- Front wall of a holder for 50.8 mm square chip packs; it keeps two packs pressed back against their ribs.
- Datum: middle of the holder's front face, at its underside; y toward the packs, z up.
- Holder: 10 mm thick, M3 threads 6 deep in its front face at x = ±36, z = 5.
- Packs: stand at z = 10, 4 mm thick, centred on x = ±26.6, front edges at y = 1.
- Each pack is pushed by a bought ball plunger: body 3 mm across and 3.4 long, collar 3.6 x 0.6, ball standing 0.7 beyond it, 1.8 to 3.5 N.
- A knurled M3 x 6 screw goes in each end of the bar at z = 11.
- A wafer ring passes in front, as near as y = -8.
- 40 a year.

Only 8 mm is free in front of the holder, so the bar is 7 mm thick and its two M3 screws are countersunk flush. That keeps 1 mm clear of the wafer ring.

It is 89 mm long and 15 mm high. The lower 10 mm bears on the holder, and the upper 5 mm stands up as the packs' front wall.

The plungers sit at z = 12.5, above the holder's floor and within the pack's thickness, one at the middle of each pack. Collar and ball stand 1.3 mm out over a 1 mm gap, so each pack presses its ball in by 0.3 mm. The seats are 3 mm holes, 4.5 mm deep, with the edge barely broken so that the collar keeps a face to bear on. The pack pushes the plunger into its seat, so a press fit is enough.

The bar is milled from aluminium 6061 from both sides. The holes in its edges are drilled in a jig, and it is painted.

The part in CadQuery (millimetres):

```python
"""Nest bar."""

import cadquery as cq


def both(half, middle=0):
    return (middle - half, middle + half)


PITCH = {2: 0.4, 2.5: 0.45, 3: 0.5, 4: 0.7, 5: 0.8, 6: 1}
CLEAR = {2: 2.4, 2.5: 2.9, 3: 3.4, 4: 4.5, 5: 5.5, 6: 6.6}
PACK = 50.8
NEST_RIB = (2.4, 3)
NEST_T = 10
NEST_H = 15
CLAMP_BAR, CLAMP_BAR_SCREWS, BAR_KNOB_Z = (89, 7), both(36), 11
PLUNGERS, PLUNGER_Z, PLUNGER_SEAT = both((PACK + NEST_RIB[0]) / 2), 12.5, 4.5  # one to each pack, which presses the ball in by 0.3 and the collar onto the bar
PLUNGER = dict(d=3, length=4, collar=(3.6, 0.6), ball=2.4, stroke=0.7)  # press-in ball plunger


def countersunk(body, plane, points, size):
    return body.copyWorkplane(plane).pushPoints(points).cskHole(CLEAR[size], 2.24 * size, 90)


def plunger_seats(body, plane, points, depth=PLUNGER_SEAT):
    """H7 seats, whose edge is only broken, so that the collar keeps a face to bear on."""
    return body.copyWorkplane(plane).pushPoints(points).cskHole(PLUNGER["d"], PLUNGER["d"] + 0.2, 90, depth)


def tapped(body, face, origin, size, depth):
    return (
        body.faces(face)
        .workplane(origin=origin)
        .cboreHole(size - PITCH[size], size, depth, depth + 2 * PITCH[size])
    )


length, thick = CLAMP_BAR
bar = cq.Workplane("XY", origin=(0, -thick / 2, 0)).box(length, thick, NEST_H, centered=(True, True, False))
bar = countersunk(bar, cq.Workplane("XZ", origin=(0, -thick, 0)), [(x, NEST_T / 2) for x in CLAMP_BAR_SCREWS], 3)
bar = plunger_seats(bar, cq.Workplane("ZX"), [(PLUNGER_Z, x) for x in PLUNGERS])
for end in (">X", "<X"):
    bar = tapped(bar, end, (0, -thick / 2, BAR_KNOB_Z), 3, 7)

result = bar
```
